- The stiff shaft of a toy missile. A soft tip, 8 mm in diameter and 9.5 mm long, is moulded over its nose and must not come off.
- Datum: the tip's rear face. All distances run back from there.
- With the tip, the missile must be longer than 59.8 mm, so that it doesn't fit the small-parts cylinder.
- Barrel: a bore of 5.1 mm at its narrowest.
- Catch: a plate 2.4 mm thick, centred 47.1 mm back. Its edge rests 1.5 mm from the axis and is sprung sideways. The tail must push it aside when loaded and then be held by it.
- A flat-ended plunger, 3.6 mm in diameter, pushes on the tail with up to 3.9 N. It gives its full stroke if the tail ends 51.5 mm back.
- Flies at some 6 m/s, hits walls and is stepped on.
- Yearly need: 200,000.

A shaft that gets stepped on should bend and not splinter, which suits polypropylene. It is moulded lying down, with the mould parted along its axis.

- **Length:** 51.5 mm behind the tip, so 61 mm in all. That is 1.2 mm more than the cylinder takes.
- **Shaft:** 4.6 mm in diameter, 0.25 mm a side free in the bore. Four flutes leave crossed ribs 1.3 mm thick. They save mass and spare the shaft a thick core that would sink, and they open the way the mould does, so no slide is needed. From 41 mm back the tail is solid, up to 4.6 mm thick and far from the gate, so it can still sink. A sink of 0.1 mm a side would leave the catch 0.7 mm to hold.
- **Tail:** a neck of 2.8 mm runs from 45.3 to 48.5 mm and clears the catch's edge by 0.1 mm. The collar behind it gives the catch 0.8 mm to hold. Its end tapers to push the catch aside on loading.
- **Nose:** a barb reaches 5.5 mm into the tip. It swells from 2.4 to 3.6 mm, which helps to hold the tip but isn't enough alone: a toy's pull test of 70 N puts 12 MPa on the barb's 5.7 mm² shoulder, and a soft TPE would squeeze past. So the tip must be moulded in a TPE grade that fuses with polypropylene. Over the 65 mm² where the two touch, the same pull is 1.1 MPa. Pull tips from the first mouldings to prove the bond. The gate sits there too, where the tip hides it.

The part in FreeCAD (millimetres):

```python
"""Missile."""

import FreeCAD as App
import Part
from FreeCAD import Vector

MISSILE_D = 4.6
MISSILE_RIB = 1.3
MISSILE_RIBS_END, MISSILE_NECK, MISSILE_NECK_D, MISSILE_L = 42, (45.3, 48.5), 2.8, 51.5  # from the head; 61 in all, too long for the small-parts cylinder even aslant


def spun(profile):
    """A profile of (radius, w) revolved about an upright axis."""
    points = [Vector(u, 0, w) for u, w in profile]
    face = Part.Face(Part.makePolygon(points + points[:1]))
    return face.revolve(Vector(0, 0, 0), Vector(0, 0, 1), 360)


r, neck = MISSILE_D / 2, MISSILE_NECK_D / 2
barb = [(0, -5.5), (1.2, -5.5), (1.8, -4), (1.2, -3), (1.2, 0)]
tail = [(r, MISSILE_RIBS_END), (r - 0.3, MISSILE_RIBS_END + 0.2), (r - 0.3, MISSILE_NECK[0] - 1.6), (neck, MISSILE_NECK[0]), (neck, MISSILE_NECK[1]), (r, MISSILE_NECK[1]), (r, MISSILE_L - 1.6), (r - 1.1, MISSILE_L), (0, MISSILE_L)]
missile = spun([*barb, (r, 0), *tail])
rim = [e for e in missile.Edges if isinstance(e.Curve, Part.Circle) and abs(e.Curve.Center.z - MISSILE_L) < 0.01]
missile = missile.makeFillet(0.5, rim)

# four flutes leave the ribs
flutes = []
for x in (-1, 1):
    for y in (-1, 1):
        centre = Vector(x, y, 0) * ((MISSILE_RIB + r) / 2)
        corner = centre + Vector(-r / 2, -r / 2, 1.5)
        flutes.append(Part.makeBox(r, r, MISSILE_RIBS_END - 2.5, corner))
missile = missile.cut(flutes)

result = missile
Part.show(result)
```
